A scissor lift has two inner arms, one on each side, and a load that sits off-centre tries to swing them to different angles. That would skew the crossbar that the lifting screw pulls on. We want a member that ties the arms together in torsion.

Datum: the middle of the lift, on the member's own axis. The arms' inner faces are 138 to each side. An 8 mm steel cheek lies against each face and takes the member's end; its hole can be cut to suit. Everything within 40 mm of the axis is free; below that runs the lifting screw.

Estimated torque: 640 N m standing, 1,040 N m in a corner. Over the arms' 480 mm length, the two sides should differ by less than 5 mm. Indoors, inside a bellows. 300 a year.

Pure torsion in a round space calls for a round tube. I saw it from precision tube, 60 x 4 in E355, which welds to the steel cheeks and needs no other work. Structural tube in S355 is as strong, but it measures 60.3 across and wouldn't enter a hole cut for 60.

Twist decides the diameter. At 1,040 N m the tube turns 1.04 × 10⁶ × 268 / (80,000 × 554,500) = 0.0063 rad, which is 3 mm over a 480 mm arm. A 40 x 4 tube would give 11 mm. The shear stress is 56 MPa, so strength isn't the limit. At a radius of 30 it keeps 10 mm inside the free space.

The length is 268, not the full 276 between the arms. Each end stops halfway through its cheek, which leaves a 4 mm recess for the weld, so no bead stands proud of the face that lies on the arm.

CAD program (CadQuery, mm):

```python
"""Torque tube. Ties the inner arms together, so that an off-centre load can't twist the scissor against the ball screw."""

import cadquery as cq

BUSH_FLANGE = (35, 1.5)
END_PLAY = 0.5
INNER_X = 136  # the fork of each inner arm
ARM_X = INNER_X + END_PLAY + BUSH_FLANGE[1]
TUBE_D = 60
TUBE_WALL = 4
CHEEK_T = 8

TUBE_L = 2 * (ARM_X - CHEEK_T / 2)
outer = TUBE_D
inner = TUBE_D - 2 * TUBE_WALL

result = cq.Workplane("XY").circle(outer / 2).circle(inner / 2).extrude(TUBE_L / 2, both=True)
```
